- A ring that keeps a toothed belt from running off the side of its pulley. One sits at each end of the teeth.
- The pulley offers a spigot, 78.7 mm across and 2.1 mm long before it is closed over, next to a flat shoulder at the end of the teeth.
- Tooth tips lie at 45.15 mm radius, and the belt's back at about 47.4 mm.
- The belt is 40 mm wide in a space of 41 mm. It touches the ring lightly at up to 4,000 rpm, and must not be cut or climb over.
- With the rings on, the pulley has to pass a 114.3 mm bore.
- Make 12,000 a year, for oily surroundings.

The belt's edge only rubs here, so thin sheet is enough: DC01, 1.5 mm thick, blanked, flared and pierced in a press, then blackened against rust.

The 79 mm bore slips over the spigot with 0.3 mm of play. At 1.5 mm, the sheet leaves 0.6 mm of spigot standing proud, which is staked over the ring to hold it.

The ring is flat out to 89 mm, so it bears on the shoulder beside the teeth. From there it leans 8° away from the belt and opens by 0.6 mm at the rim. A belt that wanders meets a slope and is led back, where a square edge would shave it.

The rim is 98 mm across. It stands 1.6 mm above the belt's back, so the belt can't climb over, and passes the 114.3 mm bore with 8 mm to spare all round.

CAD program (OpenSCAD, mm):

```openscad
// Pulley flange.

$fn = 192;

pulley_flange_d = 98;
pulley_flange_t = 1.5;
pulley_flare_d = 89;
pulley_flare = 8;
pulley_spigot_d = 79;

function reversed(points) = [for (i = [len(points) - 1 : -1 : 0]) points[i]];

// The belt's side of a pulley flange, flat and then flared; lift moves it through the sheet.
function flange_line(lift = 0) =
    let (
        c = cos(pulley_flare),
        s = sin(pulley_flare),
        run = (pulley_flange_d - pulley_flare_d) / 2 / c,
        knee = pulley_flare_d / 2 - lift * tan(pulley_flare / 2)
    )
    [
        [pulley_spigot_d / 2, lift],
        [knee, lift],
        [pulley_flare_d / 2 + run * c - lift * s, run * s + lift * c]
    ];

module flange() {
    rotate_extrude()
        polygon(concat(flange_line(), reversed(flange_line(pulley_flange_t))));
}

flange();
```
